Two gear motors hang on each side wall of a small robot car, and the wall joins the car's floor to its deck, 34 mm above. From the wall's mid-length and mid-height, each motor has its 5.4 mm shaft at ±70.5, a 4 mm peg at ±59.5, two M3 screws at ±50, 8.75 mm above and below, and a strap hook of 2.5 × 5.2 mm, 1.5 mm proud, at ±40. The motor is 22.5 mm high and lies against the inner face. M3 screws come through the floor at ±52.5 and ±78 and through the deck at ±78, all 6.5 mm in from the outer face, and must hold without a spanner inside. The end walls' inner faces are at ±92; near them, from ±82.9, the floor rises at 20° and the deck slopes down at 40°. Each wheel puts 3.4 N and a tilting moment of 155 N mm on its motor. 4,000 a year, for left and right.

Threads are needed top and bottom and a flat face between, which makes a channel: 34 mm high with 12 mm flanges, folded from 1.5 mm 5052-H32. Every hole pattern is symmetrical about mid-length, so one part turned round serves the other side.

The web has 8 mm holes round the shafts, 4.5 mm for the pegs, 3.4 mm for the screws, and slots of 3.6 × 6.4 mm so that the strap hooks don't hold the motors off the wall. The screws, 17.5 mm apart, take the wheel's 155 N mm as a pull of about 9 N.

The flanges have 4.2 mm holes for self-clinching nuts, so the box closes from outside. Their edges lie 1.4 mm from the bend and would be drawn out of round, so they are drilled in a jig after folding. Two 3.4 mm holes in the top flange are spare. The flanges stop at ±82.8. The web runs on to ±91.4 as a nose, cut back to clear the rising floor and the sloping deck.

CAD program (FreeCAD, mm):

```python
"""Side rail. A channel whose outer face is x = 0; it fits either side. y = 0 is mid-length; z = 0 is the ground, so mid-height is z = 32.5."""

import FreeCAD as App
import Part
from FreeCAD import Vector

WHEEL_D = 65
WHEELBASE = 141
AXLE_Z = WHEEL_D / 2
SHEET, BEND_R = 1.5, 1.5
BOX_L, BOX_W = 187, 137
FLOOR_Z = 14
DECK_Z = 51
FLANGE_W, FLANGE_Y, RAIL_GAP, NOSE_RUN, NOSE_DROP, NOSE_RISE = 12, 82.8, 0.6, 5.4, 4.5, 0.7
CLINCH_HOLE = 4.2  # for M3 self-clinching nuts
M3_CLEAR = 3.4
SCREW_X, SCREW_YS = 62, (-78, -52.5, 52.5, 78)
MOTOR_SCREW_X = 20.5
MOTOR_SCREW_PITCH = 17.5
PEG_X = 11
HOOK_X = 30.5
SHAFT_HOLE, PEG_HOLE, HOOK_SLOT = 8, 4.5, (3.6, 6.4)
RAIL_LOW, RAIL_HIGH = FLOOR_Z + SHEET, DECK_Z - SHEET


def grid(wide, long, at=(0, 0)):
    """The four corners of a rectangle."""
    return [(at[0] + i * wide / 2, at[1] + j * long / 2) for i in (-1, 1) for j in (-1, 1)]


BEND_OUT = BEND_R + SHEET
RAIL_END = BOX_L / 2 - SHEET - RAIL_GAP
RAIL_NOSE = [(FLANGE_Y, RAIL_LOW + BEND_OUT), (RAIL_END, RAIL_LOW + BEND_OUT + NOSE_RISE), (RAIL_END, RAIL_HIGH - BEND_OUT - NOSE_DROP), (RAIL_END - NOSE_RUN, RAIL_HIGH - BEND_OUT), (FLANGE_Y, RAIL_HIGH - BEND_OUT)]
RAIL_HOLES = {
    SHAFT_HOLE: [(s * WHEELBASE / 2, AXLE_Z) for s in (1, -1)],
    PEG_HOLE: [(s * (WHEELBASE / 2 - PEG_X), AXLE_Z) for s in (1, -1)],
    M3_CLEAR: grid(WHEELBASE - 2 * MOTOR_SCREW_X, MOTOR_SCREW_PITCH, (0, AXLE_Z))}
HOOK_SLOTS = [(s * (WHEELBASE / 2 - HOOK_X), AXLE_Z) for s in (1, -1)]
FLANGE_HOLES = [  # y, outer face, diameter: a nut for each screw of floor and deck, and two spare holes on top
    *[(y, RAIL_LOW, CLINCH_HOLE) for y in SCREW_YS], *[(y, RAIL_HIGH, CLINCH_HOLE if abs(y) == SCREW_YS[-1] else M3_CLEAR) for y in SCREW_YS]]


def bend_edges(shape, x):
    """The long edges of the channel at this x."""
    return [e for e in shape.Edges
            if abs(e.CenterOfMass.x - x) < 1e-4 and abs(e.BoundBox.YLength - 2 * FLANGE_Y) < 1e-3]


def nose(side):
    """The end of the web beyond the flanges, at +y or -y."""
    points = [Vector(0, side * y, z) for y, z in RAIL_NOSE]
    return Part.Face(Part.makePolygon(points + points[:1])).extrude(Vector(-SHEET, 0, 0))


def holes(table):
    """Cutters through the web."""
    return [Part.makeCylinder(d / 2, 3 * SHEET, Vector(-2 * SHEET, y, z), Vector(1, 0, 0))
            for d, places in table.items() for y, z in places]


def hook_slot(y, z):
    """Cutter for a rounded slot through the web."""
    wide, high = HOOK_SLOT
    slot = Part.makeBox(3 * SHEET, wide, high, Vector(-2 * SHEET, y - wide / 2, z - high / 2))
    return slot.makeFillet(0.8, [e for e in slot.Edges if e.BoundBox.XLength > SHEET])


# folded channel
rail = Part.makeBox(FLANGE_W, 2 * FLANGE_Y, RAIL_HIGH - RAIL_LOW, Vector(-FLANGE_W, -FLANGE_Y, RAIL_LOW))
rail = rail.cut(Part.makeBox(FLANGE_W, 2 * FLANGE_Y + 2, RAIL_HIGH - RAIL_LOW - 2 * SHEET,
                             Vector(-FLANGE_W - SHEET, -FLANGE_Y - 1, RAIL_LOW + SHEET)))
rail = rail.makeFillet(BEND_OUT, bend_edges(rail, 0))
rail = rail.makeFillet(BEND_R, bend_edges(rail, -SHEET))

rail = rail.fuse([nose(1), nose(-1)])

cutters = holes(RAIL_HOLES) + [hook_slot(y, z) for y, z in HOOK_SLOTS]
for y, z, d in FLANGE_HOLES:
    cutters.append(Part.makeCylinder(d / 2, 2 * SHEET + 1, Vector(SCREW_X - BOX_W / 2, y, z - SHEET - 0.5)))

result = rail.cut(cutters)
Part.show(result)
```
